Job: block a gripper's plunger while a tool changer arm turns, and free it when the arm retracts. 600 a year, greased, with coolant about.

Datum: the pin's axis, z = 0 on the landing face in its guide.
- Guide bores: 20 from z 0 to 37; 14 from z 0 to −11
- Plunger tip, 6 across, comes in from the side at z 20. Its end stands 10.05 from the axis with a tool seated, and must be free to move in to 4.5
- A flat ring presses the pin 10 mm toward +z, ±2 mm, and slides across its end; pressed, the ring is at z −16
- A spring, 13 outside and 10.2 inside, sits on the pin's inner end at z 45 and pushes it back
- End stop at z 58, with a 14 mm hole for the spring
- Blocked, the tip pushes with up to 710 N
- A tip up to 0.3 mm too far in must still be held

A round part with several diameters that slides and takes edge loads: 16MnCr5, turned from bar, case hardened, then ground on head, cone and stem.

From the spring end down:
- **Peg, 9 × 5 mm,** centres the spring.
- **Head, 19.96 mm.** Locked, it stands 0.07 mm behind the tip, and the guide's bore takes the push. Its top at z = 45 meets the end stop after 13 mm.
- **Cone, 0.25 mm in 3 mm.** It catches a tip that stands too far in. At 4.8 degrees it holds by friction and isn't pushed back.
- **Waist, 8 × 13 mm.** Pressed by 10 mm, it spans z 13 to 26, so the tip at 17 to 23 has 4 and 3 mm to spare. That covers the ring's 2 mm error.
- **Collar, 18 × 3 mm,** lands on the guide. It is smaller than the bore, so that air and coolant pass.
- **Stem, 13.96 × 26 mm,** with a domed end that slides on the ring.

Rounded reliefs give the grinding wheel its run-out.

The part in CadQuery (millimetres):

```python
"""Lock pin."""

import math

import cadquery as cq

PLAY = 0.04  # running fits, off the shaft
ROOT_R = 0.8
RELIEF_R = 1
LEAD_IN = 0.5
LOCK_BORE = 20
LOCK_L = 45
COLLAR_D, COLLAR_L, WAIST_D, WAIST_L = 18, 3, 8, 13  # air and coolant pass round the collar
CONE, CONE_L = 0.25, 3  # self-locking lead of the head: it holds a plunger that stands short of its place
STEM_BORE, STEM_L, DOME_H, PEG_D, PEG_L = 14, 26, 1.5, 9, 5

land, stem, head_z = (LOCK_BORE - PLAY) / 2, (STEM_BORE - PLAY) / 2, COLLAR_L + WAIST_L
dome_r = (stem**2 + DOME_H**2) / (2 * DOME_H)
dome_a = math.atan2(DOME_H, stem)  # half the angle of the dome's arc

# The spring's peg, the head that blocks the plunger's tip, the waist that lets it in, collar, and domed stem
pin = (
    cq.Workplane("XZ")
    .moveTo(0, -STEM_L)
    .threePointArc(
        (dome_r * math.sin(dome_a), dome_r * (1 - math.cos(dome_a)) - STEM_L),
        (stem, DOME_H - STEM_L),
    )
    .lineTo(stem, -2 * RELIEF_R)
    .threePointArc((stem - RELIEF_R, -RELIEF_R), (stem, 0))
    .lineTo(COLLAR_D / 2, 0)
    .lineTo(COLLAR_D / 2, COLLAR_L)
    .lineTo(WAIST_D / 2 + RELIEF_R, COLLAR_L)
    .tangentArcPoint((-RELIEF_R, RELIEF_R))
    .lineTo(WAIST_D / 2, head_z - RELIEF_R)
    .tangentArcPoint((RELIEF_R, RELIEF_R))
    .lineTo(land - CONE - LEAD_IN, head_z)
    .lineTo(land - CONE, head_z + LEAD_IN)
    .lineTo(land, head_z + LEAD_IN + CONE_L)
    .lineTo(land, LOCK_L)
    .lineTo(PEG_D / 2 + ROOT_R, LOCK_L)
    .tangentArcPoint((-ROOT_R, ROOT_R))
    .lineTo(PEG_D / 2, LOCK_L + PEG_L)
    .lineTo(0, LOCK_L + PEG_L)
    .close()
    .revolve(360, (0, 0, 0), (0, 1, 0))
    .faces(">Z")
    .edges()
    .chamfer(1)
)

result = pin
```
